This pawl links a hand lever to the ratchet wheel that winds a circuit breaker's closing spring. Seen from the front at rest, with the axis of its 10 mm pin as datum, the wheel's centre lies at x = 169, y = 15.7; the wheel turns clockwise and has 36 teeth between 53 and 58 mm radius with radial working faces, one of them at 142° about that centre, and the pawl must drop in with 3.2° to spare. Each pull carries the pin 40° anticlockwise about a point at x = 13, y = 35.7, against 30 N m on the wheel, or 0.7 kN along the pawl, and an 8 N spring, 48 mm long as fitted, leads to a frame peg at x = 53, y = −28. When the spring is wound the pawl must idle in a toothless track only 5.3 mm deep from the wheel's front face; 1,500 a year are needed, for damp air under a hood.

The pawl has to reach 133 mm to its tooth, push hard there, and stay inside a 5.3 mm track when the spring is wound. Plate of 4.76 mm, flush with the wheel's front, leaves 0.6 mm to the teeth that remain behind the track.

It pushes, so it is a straight, deep bar: 16 mm at the pin and about 11 mm before the nose. The thrust runs from pin to tip, below the bar's middle, and so bends it as well; the depth is there for that.

The pushing face lies along a radius of the wheel, like the tooth's, so the two are within 4° of flat as a pull begins. They open to about 33° by its end, so the thrust bears near the tip, not over the whole face. The thrust slants inward across this face and draws the pawl into the tooth, so the spring only has to lay it in. Its 5 mm peg hole is 47 mm from the pin.

The outline is cut by laser from 42CrMo4. Only the nose is hardened, as it alone meets the teeth, and its pushing face is ground.

The model, in OpenSCAD:

```openscad
// Drive pawl.

$fn = 96;

PL5 = 4.76;
HAND_AT = [-128, 340];
PIN_D = 10;
CAM_AT = [28, 320];
TEETH = 36;
TOOTH_ROOT = 53;
TOOTH_TIP = 58;
DRIVE_TOOTH = 142;
DRIVE_LASH = 3.2;
HAND_ARM = 38;
HAND_ANGLE = 250;
PAWL_AT = HAND_AT + polar(HAND_ARM, HAND_ANGLE);
PEG_D = 5;
PAWL_PEG = [43, 19];
eps = 0.01;

function polar(r, angle) = r * [cos(angle), sin(angle)];

function heading(v) = atan2(v.y, v.x);

// Tip, face, back and heel of a pawl that lies in a tooth gap, from its pivot.
// back, heel: radius on the wheel, and angle behind the tooth.
function pawl_nose(pivot, tooth, lash, back, heel) =
    let (
        root = polar(TOOTH_ROOT, tooth),
        crest = polar(TOOTH_TIP, tooth + 360 / TEETH),
        points = [
            root + (crest - root) * (lash * TEETH / 360),
            polar(66, tooth + lash),
            polar(back[0], tooth + back[1]),
            polar(heel[0], tooth + heel[1])
        ]
    )
    [for (p = points) CAM_AT - pivot + p];

// A round hole through the plate.
module hole(d, at = [0, 0]) {
    translate([at.x, at.y, -eps])
        cylinder(d = d, h = PL5 + 2 * eps);
}

DRIVE_NOSE = pawl_nose(PAWL_AT, DRIVE_TOOTH, DRIVE_LASH, [77, 7.5], [65, 9]);

module pawl() {
    tip = DRIVE_NOSE[0];
    face = DRIVE_NOSE[1];
    back = DRIVE_NOSE[2];
    heel = DRIVE_NOSE[3];
    across = polar(8, heading(heel) + 90);

    difference() {
        linear_extrude(height = PL5)
            union() {
                circle(r = 10);
                polygon([-across, heel, tip, face, back, across]);
            }
        hole(PIN_D);
        hole(PEG_D, PAWL_PEG);
    }
}

pawl();
```
